- Cover over the steering chain at the front of a walking-pace cart; it takes light knocks. Indoors, 40 a year.
- Datum: the front wall's face and underside, on the centreline.
- Wall: a steel tube reaching 295.6 mm each side, lower edge rounded to 9.5 mm. M8 threads 117 mm each side, 21.7 mm up.
- Bracket: an arm with its top at the wall's underside, 100 mm wide at the tip; flat front face 118.7 mm ahead, with an M8 thread on the centreline 80.3 mm down.
- Side skirts: outer faces 304.3 mm each side, front edges 6 mm ahead, lower edge 92.3 mm down, which the nose should match.
- Moving: a chain that reaches 106 mm ahead, 29 to 46 mm down; an axle whose top sweeps past 95.8 mm down.
- Must come off with hand tools.

Forty a year rules out a pressed shell, so the nose is one S235 blank, 2.28 mm thick, laser cut and folded along straight lines. A flat top carries three facets folded down: a front 290 mm wide and two slanting back to the skirts. The corners between them stay open by about 3 mm, which saves welding and grinding.

The front facet lies on the bracket's face, so a knock there goes into steel. Its inside is still about 13 mm ahead of the chain. Facets level with the skirts all along, 92.3 mm down, would leave 3.5 mm over the moving axle and could catch fingers, which need a gap of 25 mm: 21.5 mm more. So the facets end 70 mm down, which leaves 25.8 mm and still covers the chain. They slope down to the skirts' lower edge only in the last 60 mm before the skirts, where the axle doesn't reach.

A bracket that reached lower would catch fingers in the same way. Its designer is asked to end it 70 mm down too, and to move its thread up from 80.3 to 58 mm down. The nose's hole is drawn there, so the nose fits only the changed bracket, and the two must be made together.

A 266 mm tab folds up against the wall and takes two screws; the bracket takes the third. All three have 9 mm holes and are reached from the front. Beside the tab the top runs on 2.5 mm under the wall's rounded edge, to close the gap there.

The model, in CadQuery:

```python
"""Nose. A top with three facets folded down and a tab folded up; z = 0 is the top's underside, level with the wall's. The wall's face is at x = 3, and the front lies toward -x."""

import math
import cadquery as cq

LEFT, RIGHT = -1, 1
SIDES = (LEFT, RIGHT)
GAUGE_13 = 2.28
PLATE_5 = 4.76
PLATE_6 = 6.35
FRONT_TUBE = (127, 114.3, 4.76, 9.5)
CLEAR = {3: 3.4, 4: 4.5, 5: 5.5, 6: 6.6, 8: 9, 10: 11, 12: 13.5}
HALF = 302
FRAME_TOP = 345
DECK_TOP = FRAME_TOP + PLATE_6
FRONT = 3
FRONT_TOP = DECK_TOP - PLATE_5
FRONT_BOTTOM = FRONT_TOP - FRONT_TUBE[1]
FRONT_HALF = HALF - PLATE_6
SKIRT_BOTTOM = 140
NOSE_FRONT, NOSE_FACE, NOSE_BACK = -118, 145, 302
NOSE_TOP = FRONT_BOTTOM + GAUGE_13
NOSE_TAB, NOSE_TAB_TOP, NOSE_RELIEF, NOSE_TUCK = 266, 269, 3, 2.5
NOSE_BOTTOM, NOSE_SLOPE = FRONT_BOTTOM - 70, 60  # leaves fingers 25.8 over the axle; the slope's length along the facet
NOSE_SCREW_Y, NOSE_SCREW_Z, STAY_SCREW_Z = 117, 254, FRONT_BOTTOM - 58


def flange(start, end, thickness, leg, way):
    """A square bend and its leg on the edge start to end of a sheet that lies left of it, from z = 0 up; way 1 folds up, -1 down."""
    along = cq.Vector(*end) - cq.Vector(*start)
    outward = cq.Vector(along.y, -along.x, 0).normalized()
    first = cq.Vector(*(start if way < 0 else end), thickness if way < 0 else 0)
    inner, outer = thickness, 2 * thickness
    c = math.sqrt(0.5)
    return (
        cq.Workplane(cq.Plane(first, outward, along * -way))
        .moveTo(0, 0)
        .threePointArc((outer * c, outer - outer * c), (outer, outer))
        .lineTo(outer, leg)
        .lineTo(inner, leg)
        .lineTo(inner, outer)
        .threePointArc((inner * c, outer - inner * c), (0, inner))
        .close()
        .extrude(along.Length)
    )


t = GAUGE_13
front, rear = NOSE_FRONT + 2 * t, FRONT - 2 * t
rim = [(rear, NOSE_BACK), (front, NOSE_FACE), (front, -NOSE_FACE), (rear, -NOSE_BACK)]

nose = cq.Workplane("XY").polyline(rim).close().extrude(t)
for side in SIDES:  # beside the tab the top runs on under the beam's round edge
    y0, y1 = side * (NOSE_TAB / 2 + NOSE_RELIEF), side * FRONT_HALF
    nose = nose.union(
        cq.Workplane("XY")
        .polyline([(rear, y0), (FRONT + NOSE_TUCK, y0), (FRONT + NOSE_TUCK, y1), (rear, y1)])
        .close()
        .extrude(t)
    )

for start, end in zip(rim, rim[1:]):
    nose = nose.union(flange(start, end, t, NOSE_TOP - NOSE_BOTTOM, -1))

for side in SIDES:  # out of the axle's reach the slanting facets run down to the skirts' lower edge
    along = cq.Vector(front - rear, side * (NOSE_FACE - NOSE_BACK), 0).normalized()
    facet = cq.Plane((rear, side * NOSE_BACK, 0), along, (along.y, -along.x, 0))
    nose = nose.union(
        cq.Workplane(facet)
        .workplane(offset=side * t)
        .polyline([
            (0, NOSE_BOTTOM - FRONT_BOTTOM),
            (NOSE_SLOPE, NOSE_BOTTOM - FRONT_BOTTOM),
            (0, SKIRT_BOTTOM - FRONT_BOTTOM),
        ])
        .close()
        .extrude(side * t)
    )

nose = nose.union(flange((rear, -NOSE_TAB / 2), (rear, NOSE_TAB / 2), t, NOSE_TAB_TOP - FRONT_BOTTOM, 1))
nose = nose.edges("|X and >Z").fillet(8)

tab_holes = (
    cq.Workplane("YZ", origin=(FRONT, 0, 0))
    .pushPoints([(side * NOSE_SCREW_Y, NOSE_SCREW_Z - FRONT_BOTTOM) for side in SIDES])
    .circle(CLEAR[8] / 2)
    .extrude(-t)
)
stay_hole = (
    cq.Workplane("YZ", origin=(NOSE_FRONT, 0, STAY_SCREW_Z - FRONT_BOTTOM))
    .circle(CLEAR[8] / 2)
    .extrude(t)
)

result = nose.cut(tab_holes).cut(stay_hole)
```
